One pin is to serve two joints of a draw-out circuit breaker, both 40 mm wide over their outer faces, with holes of 8 to 8.2 mm. In the racking drive it joins two outer links, 4 mm thick, to two levers whose middles lie 4.7 mm further in, and a short circuit pulls each link with an estimated 4.2 kN; in the closing mechanism it carries a 31.6 mm long roller between two 4 mm plates, under a spring of 800 N, for 10,000 operations. It has to go in from one side and come out again for service, and once in may stand out 4 mm beyond each outer face, because the closing cams sweep past its ends 4.6 mm outside the plates, and 8,000 are needed a year.

The racking joint decides the strength. Each link pulls 4.7 mm outside its lever, so the pin bends with 4,200 x 4.7 = 19.7 N m. On a 7.95 mm shank that is about 400 MPa, more than mild steel bears. I therefore use a boron bolt steel, quenched and tempered.

The pin is cold headed. Turning it from 12 mm bar would cut away more than half of the steel, and 8,000 a year justify the tools.

A head of 12 x 2 mm stops it on one side, and a 7 mm groove takes a clip on the other, so it goes in and comes out from the head's side. Between head and groove there are 40.4 mm, which leaves the 40 mm joint 0.4 mm of play.

The shank is ground to 7.95 mm, because links and roller turn on it. With its head and the short land behind the groove, the pin is 45 mm long.

The part in build123d (millimetres):

```python
"""Long pin."""

from math import atan2, cos, degrees, dist, radians, sin, tan
from build123d import *

def polar(centre, radius, angle):
    return centre[0] + radius * cos(radians(angle)), centre[1] + radius * sin(radians(angle))


def heading(a, b):
    return degrees(atan2(b[1] - a[1], b[0] - a[0]))


def outline(*corners):
    """A polygon; a third number rounds that corner."""
    runs = []
    for before, corner, after in zip(corners[-1:] + corners[:-1], corners, corners[1:] + corners[:1]):
        point, radius = corner[:2], corner[2] if len(corner) > 2 else 0
        turn = (heading(point, after) - heading(before, point) + 180) % 360 - 180
        back = radius * tan(radians(abs(turn) / 2))
        runs.append((polar(point, back, heading(point, before)), polar(point, back, heading(point, after)), -radius if turn > 0 else radius))
    with BuildSketch(mode=Mode.PRIVATE) as sketch:
        with BuildLine():
            for (start, end, radius), following in zip(runs, runs[1:] + runs[:1]):
                if radius:
                    RadiusArc(start, end, radius)
                if dist(end, following[0]) > 1e-6:
                    Line(end, following[0])
        make_face()
    return sketch.sketch


def turned(*corners, mode=Mode.ADD):
    """Revolves a (radius, z) outline about z."""
    revolve(Plane.XZ * outline(*corners).face(), Axis.Z, mode=mode)


def stepped(start, *steps, lead=0.4):
    """A shaft along z from (diameter, end) steps, with a lead-in at both ends."""
    corners, z = [], start
    for diameter, end in steps:
        corners += [(diameter / 2, z), (diameter / 2, end)]
        z = end
    first, last = corners[0][0], corners[-1][0]
    turned((0, start), (first - lead, start), (first, start + lead), *corners[1:-1], (last, z - lead), (last - lead, z), (0, z))


CLIPS = {4: (3.2, 7, 0.6), 6: (5, 11, 0.7), 8: (7, 14, 0.9), 10: (8, 16, 1), 12: (10, 20, 1.2)}  # DIN 6799 by shaft: groove, outside, thickness


def clipped_end(shaft, at):
    """The steps of a running seat that ends in a clip groove."""
    groove, _, thickness = CLIPS[shaft]
    return (shaft - 0.05, at), (groove, at + thickness + 0.05), (shaft - 0.05, at + thickness + 0.15 * shaft + 0.5)


d = 8
grip = 40.4

with BuildPart() as pin:
    stepped(-grip / 2 - 2, (d + 4, -grip / 2), *clipped_end(d, grip / 2), lead=0.3)

result = pin.part
```
